- Closes the oil-filled gear room at the rear of a robot's forearm and carries three servo motors. The forearm carries its weight.
- Datum: the central shaft at the arm's rear face; y across, z up, mm.
- Arm face: rounded outline, y -118 to 168, z -166 to 190. M8 threads at (-62, 164), (60, 162), (128, 108), (128, -96), (56, -136), (-48, -155), (-102, 0); 8 mm pins at (0, 168) and (100, -122).
- Motors on the rear, centred at (-48, 83.1), (-46.1, -79.9), (88.5, 0): flange 126 square and 12 thick, pilot 95 with a 99 x 2.5 O-ring round it in the flange's face, four M8 x 25 screws on a 145 circle at 45 degrees. Their 58.5 mm pinions must pass through.
- Central shaft: ball bearing 32 x 9, flush with the arm face.
- An M18x1.5 oil filler, reachable with the motors on.
- Each motor weighs 10 kg and gives 20 Nm at peak.
- 800 a year.

The plate has to hold three motors and a bearing in line with gears in the arm, and keep oil in. I cast it in A356, because the arm carries its weight and a sand casting gives the arm's rounded outline directly. Both faces are then milled flat, for sealant on one side and the motors on the other.

It is 16 mm thick. The bearing seat is 9 deep with a relief to 11, which leaves 5 mm of closed wall against the oil. The M8 x 25 motor screws get 13 mm of thread behind the 12 mm flanges. Their threads run right through, and four of them, at (3, 32), (5, -29), (37, 51) and (37, -51), open into the 150 mm gear room, outside the motors' O-rings. These screws are set with thread locker, which keeps the oil in.

The three pilots are bored right through at 95.04, so each motor draws out with its pinion. They are bored from the arm side, but the motors enter from the other, with 0.04 mm of play, and would catch on a sharp edge there. So each bore has its 0.8 mm lead-in on the motor side too; at 96.6 mm across, it stays inside the motor's O-ring. One screw of the lower left motor, at (-97, -131), falls close to the outline, so an ear of about 13.5 mm radius surrounds its thread. The oil filler sits at (-55, 0), in the 37 mm gap between two motor flanges.

The part in CadQuery (millimetres):

```python
"""Motor plate. Its x and y are the brief's y and z; z = 0 is the motor side, and the arm's rear face lies at z = 16."""

import math
import cadquery as cq

DRAFT = 2
STOCK = 4  # on cast faces that are machined
LEAD_IN = 0.8
BROKEN = 0.4
CLEARANCE = {8: 9}
ARM_ROW = (-166, 190, -118, 168, 4.5)
MOTOR_PLATE_T, MOTOR_EAR_R = 16, 14  # the ear takes the outer low screw of the lower left motor
MOTOR_PLATE_SCREWS = [(-62, 164), (60, 162), (128, 108), (128, -96), (56, -136), (-48, -155), (-102, 0)]
WRIST_MOTOR = {"pilot": 95, "circle": 145, "screw": 8}
WRIST_PINION, WRIST_GEAR_TEETH, WRIST_MOTOR_ANGLES = (1.5, 37), {4: 91, 5: 86, 6: 81}, {4: 120, 5: 240, 6: 0}
SLIP = 0.04
BEARINGS = {"6002": (15, 32, 9)}
Z = cq.Vector(0, 0, 1)
SLOPE = math.tan(math.radians(DRAFT))


def polar(r, angle):
    return r * math.cos(math.radians(angle)), r * math.sin(math.radians(angle))


def circle_of(d, count, first=0):
    return [polar(d / 2, first + 360 * k / count) for k in range(count)]


def rim_through(points, spans):
    """A closed spline, in so many tangent spans."""
    count = len(points)
    step = count // spans
    ways = [(points[(k + 1) % count] - points[k - 1]) * 0.5 for k in range(count)]
    return cq.Wire.assembleEdges([
        cq.Edge.makeSpline(
            (points * 2)[k:k + step + 1],
            tangents=[ways[k], ways[(k + step) % count]],
            parameters=list(range(step + 1)),
            scale=False,
        )
        for k in range(0, count, step)
    ])


def tiers(rim, levels, spans, count=60):
    """A loft through an anticlockwise outline, drawn in by so much at each (height, inset)."""
    spots = [(rim.positionAt(k / count), Z.cross(rim.tangentAt(k / count))) for k in range(count)]
    return cq.Solid.makeLoft(
        [rim_through([p + inward * inset + Z * height for p, inward in spots], spans) for height, inset in levels],
        True,
    )


def section(x, low, high, near, far, n):
    """The outline across X: low to high on the parting y = 0, out to near and far, with draft; n is 2 for an ellipse, 6 nearly square."""
    mid, half, edges = (low + high) / 2, (high - low) / 2, []
    turns = [k * math.pi / 400 for k in range(401)]
    for out in (near, far):
        lean = SLOPE * abs(out) * min(n - 2, 1)
        rise = [abs(math.sin(t)) ** (2 / n) if 0 < k < 400 else 0 for k, t in enumerate(turns)]
        fine = [
            cq.Vector(x, out * r, mid + (half - lean * r) * math.copysign(abs(math.cos(t)) ** (2 / n), math.cos(t)))
            for t, r in zip(turns, rise)
        ]
        run = [0]
        for a, b in zip(fine, fine[1:]):
            run.append(run[-1] + (b - a).Length)
        points = [fine[0]]
        for k in range(1, 12):
            s = run[-1] * k / 12
            i = max(j for j, length in enumerate(run) if length <= s)
            points.append(fine[i] + (fine[i + 1] - fine[i]) * ((s - run[i]) / (run[i + 1] - run[i])))
        points.append(fine[-1])
        ways = [cq.Vector(0, way * out, -lean).normalized() * (run[-1] / 12) for way in (1, -1)]
        edges.append(cq.Edge.makeSpline(points, tangents=ways, parameters=list(range(13)), scale=False))
    return cq.Wire.assembleEdges(edges)


WRIST_MOTOR_SPOTS = [
    polar(WRIST_PINION[0] * (WRIST_PINION[1] + WRIST_GEAR_TEETH[axis]) / 2, angle)
    for axis, angle in WRIST_MOTOR_ANGLES.items()
]


def motor_spots(m, centre=(0, 0)):
    return [(centre[0] + u, centre[1] + v) for u, v in circle_of(m["circle"], 4, 45)]


PLATE_DOWELS = [(0, 168), (100, -122)]
PLATE_PLUG = (-55, 0)


def motor_plate_skin():
    arm = section(0, *ARM_ROW)
    points = [arm.positionAt(k / 40) for k in range(40)]
    rim = cq.Edge.makeSpline([cq.Vector(p.y, p.z, 0) for p in points], periodic=True)
    corner = motor_spots(WRIST_MOTOR, WRIST_MOTOR_SPOTS[1])[2]
    ear = cq.Solid.makeCone(MOTOR_EAR_R - 1, MOTOR_EAR_R, MOTOR_PLATE_T + 2 * STOCK, cq.Vector(*corner, -STOCK), Z)
    skin = tiers(rim, [(-STOCK, 1), (MOTOR_PLATE_T + STOCK, 0)], spans=12)
    return cq.Workplane(obj=skin).union(cq.Workplane(obj=ear))


m = WRIST_MOTOR
d, outer, width = BEARINGS["6002"]
front = cq.Workplane("XY", origin=(0, 0, MOTOR_PLATE_T))

# arm side and motor side, with their edges broken
plate = (
    motor_plate_skin()
    .intersect(cq.Workplane("XY").box(400, 500, MOTOR_PLATE_T, centered=(True, True, False)))
    .faces(">Z or <Z").edges().chamfer(BROKEN)
)

# inner shaft bearing with its relief, and motor pilots; the motors enter from the motor side
plate = (
    plate.copyWorkplane(front)
    .pushPoints([(0, 0)]).cboreHole(outer - 6, outer, width, width + 2)
    .pushPoints(WRIST_MOTOR_SPOTS).hole(m["pilot"] + SLIP)
    .faces(">Z or <Z").edges("%CIRCLE").filter(lambda e: e.radius() > MOTOR_EAR_R + 1)
    .chamfer(LEAD_IN)
)

# plate screws, dowels, oil filler and motor screws
result = (
    plate.copyWorkplane(front)
    .pushPoints(MOTOR_PLATE_SCREWS).hole(CLEARANCE[8])
    .pushPoints(PLATE_DOWELS).hole(8)
    .pushPoints([PLATE_PLUG]).hole(18)
    .pushPoints([spot for centre in WRIST_MOTOR_SPOTS for spot in motor_spots(m, centre)]).hole(m["screw"])
)
```
